Where a leaf spring is clamped on top of a truck-type axle, one of these stands on either side of the leaves and stops them from shifting sideways. Take the middle of the axle tube's top as datum; the tube is 100 mm wide along the vehicle, with corner radii of 24 mm. The leaves lie on a seat 71 mm wide and 15 mm high; they are 70 mm wide and reach up to 99 mm, where a clamp plate must press on them alone. The clamp's 16 mm bolts pass at 48 mm to each side and 58.5 mm fore and aft. Friction normally holds the spring. If it slips in a bend, one side takes 3.9 kN spread over its height. Mud and salt are usual, and the yearly need is 160.

An upright plate with a bevelled foot, welded to the tube, is enough. I cut it by laser from 10 mm S355, mill the bevel and paint it with the axle.

It stands against the seat's edge, 35.5 mm from the middle, which leaves the leaves 0.5 mm on each side. The height is 89 mm. That stops 10 mm below the clamp, so the clamp's force goes into the leaves and not into the cheeks.

The length is 80 mm. The bolts overlap the plate sideways, so it must end before them; their near faces lie 50.5 mm from the middle, and a 10.5 mm gap remains.

If the spring slips, 3.9 kN acts about 52 mm above the tube. The tube is flat under only 52 mm of the foot. Counting that length alone, the section modulus is 52 × 10²/6 = 867 mm³ and the stress about 235 MPa, below the steel's 355 MPa.

The weld has to hold that load too. The seat covers the inner face, so a square foot would take a fillet on the outside only; with a 7 mm throat its modulus is 52 × 7²/6 = 425 mm³ and the stress about 480 MPa. The foot therefore has a 45° bevel from the outer face, 9 mm deep with a 1 mm land left, and is welded through its full 10 mm, so the weld sees the plate's 235 MPa. If the land stays unmelted, the modulus is 52 × 9²/6 = 702 mm³ and the stress about 290 MPa, still below 355 MPa.

The part in FreeCAD (millimetres):

```python
"""Spring cheek, drawn lying flat: x along the vehicle, y up, z away from the leaves. The origin is the middle of its inner face."""

import FreeCAD as App
import Part
from FreeCAD import Vector

AXLE_TUBE, SEAT = (100, 150, 12), (71, 90, 15)
LEAF_T = 14
LEAVES = 6
SPRING_Z = AXLE_TUBE[1] / 2 + SEAT[2]  # heights from the axle's centre
HANGER_T = 10
CLAMP_Z = SPRING_Z + LEAVES * LEAF_T
CHEEK_H = CLAMP_Z - AXLE_TUBE[1] / 2 - 10  # short of the clamp, which bears on the leaves alone
LAND = 1  # left square under the foot's weld bevel

width = SEAT[1] - 10
cheek = Part.makeBox(width, CHEEK_H, HANGER_T, Vector(-width / 2, -CHEEK_H / 2, 0))
foot = [
    e for e in cheek.Edges
    if abs(e.CenterOfMass.y + CHEEK_H / 2) < 0.01 and abs(e.CenterOfMass.z - HANGER_T) < 0.01
]
cheek = cheek.makeChamfer(HANGER_T - LAND, foot)  # for a weld through the full thickness, from the outside

result = cheek
Part.show(result)
```
